We need a carrier that holds a poolside power supply on a caddy's column. The supply, up to 1.5 kg, must lift off upward by hand.

Datum, in the supply's frame: x across, y up its back, z forward.
- The supply's back is flat at z −4.5. Its floor is at y −68 and rises 1° forward; its front is at z 108.
- Two claws on that back, y 14 to 30, leave 63 mm between their tips. Behind the tips is a slot 72.8 mm wide and 3.6 mm deep.
- Cooling fins start 41 mm either side of the middle.
- The column's face is at z −17.1 at y 0 and comes 5° nearer toward the top. It offers two posts for ST4.2 screws, square to the column, at x ±18, y 59.

It lives in sun and splash water. Quantity: 5,000 a year.

The supply's weight goes on a shelf, and its claws only keep it from tipping. I mould both plate and shelf as one piece in ASA, which stands the sun.

The plate is 72 mm wide and 3.2 mm thick, so its edges fill the claws' slot with 0.4 mm of play. Above y 32 it narrows to 61 mm. There the 63 mm gap between the claws passes over it, and the supply then slides down into place.

The shelf tapers from 48 to 34 mm in width and from 4.2 to 3 mm in thickness. With 15 N at 45 mm it bends at about 5 MPa. A lip stands 0.6 mm ahead of the supply's front.

Two ribs and two screw feet behind the plate are cut to the column's face, which takes up the 5°. The screw seats are square to the column.

A 52 mm wide window in the plate lets the mould's core reach through to form shelf and lip without a slide. Alone, the 10 mm strips of plate left beside it would carry the shelf's 15 N × 45 mm = 675 N mm at about 20 MPa, twice what ASA should bear for years. But they bend easily: at about 40 N mm the supply has already leaned forward by the claws' 0.4 mm of play. The claws, 82 mm above the shelf, then hold it with 675 / 82 = 8 N. The supply's foot presses back on the strips with as much, 15 mm below the window's top, so they bear 8 × 15 + 40 = 160 N mm, or about 5 MPa.

The part in FreeCAD (millimetres):

```python
"""Supply bracket. In the supply's frame: a plate on the column, and a shelf with a lip."""

import math
import FreeCAD as App
import Part
from FreeCAD import Vector

SIDES = (-1, 1)
DRAFT = 1
CLEAR_D = 4.6
WELL_D = 9.2
COLUMN_X0 = -139
HOOK_BOLT_Y = 18
SUPPLY_AT, SUPPLY_TILT = (-156, 0, 370), 5
SUPPLY_DEPTH = 108
SUPPLY_BOTTOM = -68
BACK_T = 2.5
SUPPLY_GASKET_GAP = 2
SHELF_W, SHELF_T, SHELF_BOLT_Z, SHELF_FOOT, SHELF_TOP = 72, 3.2, 428, 2.5, 74
CLAW_Y = 22
CLAW_L = 16
CLAW_REACH = 4.5


def lean(height, angle=DRAFT):
    return height * math.tan(math.radians(angle))


def mirrored(half):
    return half + [(-p[0], *p[1:]) for p in reversed(half)]


def run(points, z):
    """A closed wire at height z through corners (x, y, radius)."""
    spots, arcs = [Vector(p[0], p[1], z) for p in points], []
    for k, p in enumerate(points):
        a = (spots[k - 1] - spots[k]).normalize()
        b = (spots[(k + 1) % len(spots)] - spots[k]).normalize()
        half = a.getAngle(b) / 2
        reach, crown = p[2] / math.tan(half), p[2] / math.sin(half) - p[2]
        arcs.append([spots[k] + a * reach, spots[k] + (a + b).normalize() * crown, spots[k] + b * reach])
    edges = []
    for k, arc in enumerate(arcs):
        edges.append(Part.Arc(*arc).toShape())
        edges.append(Part.LineSegment(arc[2], arcs[(k + 1) % len(arcs)][0]).toShape())
    return Part.Wire(edges)


def drawn_in(points, inset):
    """Rounded corners, anticlockwise, moved inward."""
    moved = []
    for k, p in enumerate(points):
        before, here, after = [Vector(q[0], q[1], 0) for q in (points[k - 1], p, points[(k + 1) % len(points)])]
        a, b = (here - before).normalize(), (after - here).normalize()
        here = here + Vector(-a.y - b.y, a.x + b.x, 0) * (inset / (1 + a.dot(b)))
        moved.append((here.x, here.y, p[2] - math.copysign(1, a.cross(b).z) * inset))
    return moved


def frustum(low, high):
    """A solid between two rectangles, each (z, length, width, y of its middle)."""
    (z0, l0, w0, y0), (z1, l1, w1, y1) = low, high
    solid = Part.makeWedge(-l0 / 2, z0, -y0 - w0 / 2, -y1 - w1 / 2, -l1 / 2,
                           l0 / 2, z1, -y0 + w0 / 2, -y1 + w1 / 2, l1 / 2)
    solid.rotate(Vector(0, 0, 0), Vector(1, 0, 0), 90)
    return solid


def boss(at, d, height, taper=0.5):
    """A round boss pointing down, d across at its foot."""
    return Part.makeCone(d / 2, d / 2 - lean(height, taper), height, at, Vector(0, 0, -1))


tilt = math.radians(SUPPLY_TILT)
SUPPLY = App.Placement(Vector(*SUPPLY_AT), App.Rotation(
    Vector(0, -1, 0),
    Vector(math.sin(tilt), 0, math.cos(tilt)),
    Vector(-math.cos(tilt), 0, math.sin(tilt)),
    "ZXY"))
BACK_Z = BACK_T + SUPPLY_GASKET_GAP  # how far the back's outer face lies behind the case's rim
SHELF_LIP, SHELF_LIP_W, SHELF_ARM_W = 9, 30, 48


def shelf_core():
    """The room over the shelf, with the window in the plate through which it is moulded."""
    ends = ((-BACK_Z - SHELF_T, SHELF_ARM_W + 4, SHELF_LIP + 6), (SUPPLY_DEPTH + 0.6, SHELF_ARM_W - 9, SHELF_LIP))
    return frustum(*[(z, w, h, SUPPLY_BOTTOM + lean(z) + h / 2) for z, w, h in ends])


back, floor, reach = -BACK_Z - SHELF_T, SUPPLY_BOTTOM, SUPPLY_DEPTH + 0.6
column = App.Placement(SUPPLY.inverse().multVec(Vector(COLUMN_X0, 0, SUPPLY_AT[2])),
                       App.Rotation(Vector(1, 0, 0), SUPPLY_TILT))


def off_column(height=0):
    """The room that lies more than height off the column."""
    return Part.makeBox(200, 200, 60, Vector(-100, -100, height)).transformed(column.toMatrix())


half, neck, shoulder = SHELF_W / 2, SHELF_W / 2 - CLAW_REACH - 1, CLAW_Y + CLAW_L / 2
corners = mirrored([(half, floor - 4.5, 1), (half, shoulder, 2), (neck, shoulder + 2, 1), (neck, SHELF_TOP, 1)])
plate = Part.makeLoft([run(corners, back), run(drawn_in(corners, lean(SHELF_T)), back + SHELF_T)], True, True)
arm = frustum(*[(z, w, t, floor + lean(z) - t / 2)
                for z, w, t in ((back, SHELF_ARM_W, 4.2), (reach + 3, SHELF_ARM_W - 14, 3))])
lip_y = floor + SHELF_LIP / 2 + 0.5
lip_corners = [(sx * SHELF_LIP_W / 2, lip_y + sy * (SHELF_LIP - 1) / 2, 1)
               for sx, sy in ((1, 1), (-1, 1), (-1, -1), (1, -1))]
lip = Part.Face(run(lip_corners, reach)).extrude(Vector(0, 0, 3))
part = plate.fuse([arm, lip]).removeSplitter()
part = part.cut(shelf_core()).removeSplitter()

wells = []
for s in SIDES:
    p = SUPPLY.inverse().multVec(Vector(COLUMN_X0 - SHELF_FOOT, s * HOOK_BOLT_Y, SHELF_BOLT_Z))
    wells.append(Vector(p.x, p.y, -BACK_Z))

feet = [boss(p - Vector(0, 0, 1), WELL_D + 5.2, 20) for p in wells]
for s in SIDES:
    rib = frustum((back - 14, 2.6 - 2 * lean(15, 0.6), 65.7 + 39.7, 13), (back + 1, 2.6, 66 + 40, 13))
    feet.append(rib.translated(Vector(s * 27.8, 0, 0)))
part = part.fuse([foot.common(off_column()) for foot in feet]).removeSplitter()

# square to the column
seats = [boss(p, WELL_D + 0.8, 20, DRAFT).common(off_column(SHELF_FOOT)) for p in wells]
part = part.cut(seats)
part = part.cut([Part.makeCylinder((CLEAR_D + 0.4) / 2, 20, p, Vector(0, 0, -1)) for p in wells])

result = part.removeSplitter()
Part.show(result)
```
